This piece edges the mouth of a digging grab's shell, at its side. Datum: the shell's pivot axis, x away from the mouth, y up, with the shell shut.

- The mouth line is x = -130, from y = -111 down to the lip at -654. The opposite shell's strip meets it there.
- A pivot casting borders it above, along a line from (-105, -68) to (-46, -293) and on to (-20, -293). The casting's edge has a 4 mm weld bevel there, on the outside.
- The side wall, 4 mm thick, ends at x = -20 below that. Its outer face lies 4 mm inside the shell's side.
- The cutting edge's underside starts at the lip and rises 5° away from it. Its side is notched for 112 mm to suit your thickness, 14 mm at most.

Soil and stones scrape it, and a stone caught in the corner can press with 38 kN in its plane. It must join all three neighbours for good. We need 1,600 a year.

The wall behind is only 4 mm thick, so this strip has to meet the stones first. I cut it from 10 mm wear steel of 450 HB. Set flush with the shell's side, it stands 4 mm proud of the wall outside and 2 mm inside, and shields the wall's edge from both.

The neighbours give the outline: 110 mm from the mouth to the wall and about 586 mm tall. The 38 kN lies in the plane of the plate, where it is stiff.

A laser cuts the flat blank, and nothing needs bending. The long edge towards the wall gets a 4 mm bevel on both faces, which leaves a 2 mm land and lets the weld reach deep. The edges towards the casting need none, for the casting's own bevel takes that weld. All edges but the bevelled one are broken by 0.5 mm, so that paint holds where they stay open. Steel this hard is preheated before welding.

The part in CadQuery (millimetres):

```python
"""Side strip."""

import math
import cadquery as cq

SEAM = 4  # bevel along the welds that show on the shells; the beads that fill them are not drawn
BREAK = 0.5  # open cut edges are broken before painting
PIVOT_X = 130  # from the middle to each pivot
BOWL_CENTRE, BOWL_R = (-35, 20), 658  # outside of the back plate
BOWL_FROM = 5
STRIP_T, STRIP_W = 10, 110
MOUTH_TOP, STRIP_PEAK = (-PIVOT_X, -111), (-105, -68)
BLOCK_TIP_Y = -293
BLOCK_TIP_W = 26
EDGE_W = 153
EDGE_PROUD = 5


def polar(r, angle, centre=(0, 0)):
    return (centre[0] + r * math.cos(math.radians(angle)), centre[1] + r * math.sin(math.radians(angle)))


LIP = polar(-EDGE_W, BOWL_FROM, polar(BOWL_R + EDGE_PROUD, BOWL_FROM - 90, BOWL_CENTRE))
STRIP_BACK = STRIP_W - PIVOT_X
BLOCK_TIP = [(STRIP_BACK - BLOCK_TIP_W, BLOCK_TIP_Y), (STRIP_BACK, BLOCK_TIP_Y)]

STRIP_OPEN = [*BLOCK_TIP[::-1], STRIP_PEAK, MOUTH_TOP, *[(x, LIP[1] + (x - LIP[0]) * math.tan(math.radians(BOWL_FROM))) for x in (-PIVOT_X, STRIP_BACK)]]  # all but the bevelled seam

# The wedge that the weld bevel takes off the upper edge of the seam
seam = (
    cq.Workplane("XZ", origin=(STRIP_BACK, BLOCK_TIP_Y + 40, STRIP_T))
    .polyline([(x * SEAM, z * SEAM) for x, z in ((0.5, -1.5), (0.5, 3), (-4, 3))])
    .close()
    .extrude(BLOCK_TIP_Y - LIP[1] + 80)
)

strip = (
    cq.Workplane("XY")
    .polyline(STRIP_OPEN)
    .close()
    .extrude(STRIP_T)
    .faces("|Z")
    .edges("not >X")
    .chamfer(BREAK)
    .cut(seam)
    .cut(seam.mirror("XY", (0, 0, STRIP_T / 2)))
)

result = strip
```
